A fire door hangs on three butt hinges, and the sheet of leaf and frame is too thin to hold their screws. We need a reinforcement to weld behind each hinge flap, six a door, 18,000 a year, the same one for leaf and frame.

Measure from the leaf's push face and the hinge's mid-height. The flap is 114 mm high and 3 mm thick, and runs from 6.4 mm to the hinge pin's axis at 57.4 mm. Its M5 × 8 countersunk screws sit at 17 mm (44 mm above and below) and 30 mm (16 mm above and below). An 8 mm security stud on the frame flap enters the leaf at 22 mm, mid-height, and reaches about 4 mm past the leaf's flap as the door swings shut. The sheet has a cut-out 115 mm high for the flap. Behind the sheet there is flat room from 4 to 42 mm.

Worst load on one hinge: 750 N straight out and 1,650 N down.

The screw decides the thickness. An M5 × 8 through a 3 mm flap has 5 mm left, so the plate is 5 mm thick: one screw diameter of thread, all of it used. The 750 N pulls at the pin, beyond the screws, and levers the flap about its far edge. If the two screws at 30 mm held it alone, each would take 750 × 51 / (2 × 23.6) = 810 N. Over half the thread's cylinder, 39 mm², that is 21 N/mm² of shear, and mild steel S235 bears about 135. So S235 is enough, and it welds easily.

The plate is 164 mm long. It reaches 24.5 mm past the cut-out at each end, which gives the weld sound sheet to hold. Its 36 mm width runs from 6 to 42 mm, inside the room given, and leaves at least 11 mm from each screw's centre to the long edges.

The stud's hole is 11 mm, because the 8 mm stud comes in on an arc. In the frame that hole stays idle, which costs less than keeping two kinds of plate.

At 18,000 a year the plate is blanked in one stroke, then drilled and tapped. The threads are masked when leaf or frame is coated.

CAD program (CadQuery, mm):

```python
"""Hinge plate."""

import cadquery as cq

PLATE_T = 5
HINGE_H = 114
STUD_Y = 22
STUD_HOLE = 11
HINGE_HOLES = [(17, -44), (30, -16), (30, 16), (17, 44)]  # from the push face, from mid-height

result = (
    cq.Workplane("XY")
    .moveTo(24, 0)
    .rect(36, HINGE_H + 50)
    .extrude(PLATE_T)
    .edges("|Z")
    .fillet(3)
    .faces(">Z")
    .workplane(origin=(0, 0, 0))
    .pushPoints(HINGE_HOLES)
    .hole(5)
    .moveTo(STUD_Y, 0)
    .hole(STUD_HOLE)
)
```
